A drone's battery pack, 138 wide, 180 long, 50 high and 2.7 kg, is slid into the body from the rear. It needs a seat that also stops it at the front. Take the floor plate's top under the pack's centre as datum, y to the rear.

Four M3 screws come up through the floor at (±60, ±80) and stand 3 mm above it. Foam 2 mm thick goes under the pack and in front of it. Two straps hold the pack down; they pass the floor from 69 mm outward on each side. A 10 mm coolant pipe crosses in front at y = -108, its axis 10 mm above the floor, and the pack must never touch it. The ceiling is at 60 mm.

In a rough landing the pack can push forward with 2 g, or 53 N. Make 120 a year.

Seat and stop can be one piece of sheet: laser-cut, with its front edge bent up. I use 5052-H32, which takes a bend with an inside radius equal to its thickness.

That thickness is 3 mm, so the M3 screws get six turns of thread and end flush under the foam. With pack and foam the stack is 55 mm high, under the 60 available.

The lip rises to 22 mm. The pipe's top is at 15, so the lip shields it fully, and its outer face stays 8 mm from the pipe. The 53 N spread over 137 mm of lip is a light load. The tray is 137 mm wide, which keeps its edges inside the straps.

Six windows of 52 x 41 mm take out weight and leave ribs under the pack. The rear corners are rounded to 5 mm.

CAD program (FreeCAD, mm):

```python
"""Battery tray. Its front edge is bent up: the pack's stop, and its shield against the coolant pipe."""

import math

import FreeCAD as App
import Part
from FreeCAD import Vector

PLATE = 3
BATTERY = (138, 180, 50)
TRAY_SCREWS = [(x, y) for x in (-60, 60) for y in (-80, 80)]
TRAY_LIP = 22
BATTERY_PAD = 2
UP = Vector(0, 0, 1)

LIP_Y = -BATTERY[1] / 2 - BATTERY_PAD


def tray_profile(x):
    """The tray and its lip seen from the side, as a face at x."""
    rear = BATTERY[1] / 2
    bend_y, bend_z = LIP_Y + PLATE, 2 * PLATE

    def line(a, b):
        return Part.LineSegment(Vector(x, *a), Vector(x, *b)).toShape()

    def bend(r):
        d = r * math.sqrt(0.5)
        return Part.Arc(
            Vector(x, bend_y, bend_z - r),
            Vector(x, bend_y - d, bend_z - d),
            Vector(x, bend_y - r, bend_z),
        ).toShape()

    return Part.Face(Part.Wire([
        line((bend_y, 0), (rear, 0)),
        line((rear, 0), (rear, PLATE)),
        line((rear, PLATE), (bend_y, PLATE)),
        bend(PLATE),
        line((LIP_Y, bend_z), (LIP_Y, TRAY_LIP)),
        line((LIP_Y, TRAY_LIP), (LIP_Y - PLATE, TRAY_LIP)),
        line((LIP_Y - PLATE, TRAY_LIP), (LIP_Y - PLATE, bend_z)),
        bend(2 * PLATE),
    ]))


w, rear = (BATTERY[0] - 1) / 2, BATTERY[1] / 2
tray = tray_profile(-w).extrude(Vector(2 * w, 0, 0))
rear_corners = [e for e in tray.Edges
                if e.BoundBox.YMin > rear - 0.01 and e.BoundBox.ZLength > PLATE / 2]
tray = tray.makeFillet(5, rear_corners)

window = Part.makeBox(52, 41, PLATE + 2, Vector(-26, -20.5, -1))
window = window.makeFillet(5, [e for e in window.Edges if e.BoundBox.ZLength > PLATE])
windows = [window.translated(Vector(x, y, 0)) for x in (-31, 31) for y in (-48, 0, 48)]
screws = [Part.makeCylinder(3 / 2, PLATE + 2, Vector(x, y, -1), UP) for x, y in TRAY_SCREWS]
tray = tray.cut(windows + screws)

result = tray
Part.show(result)
```
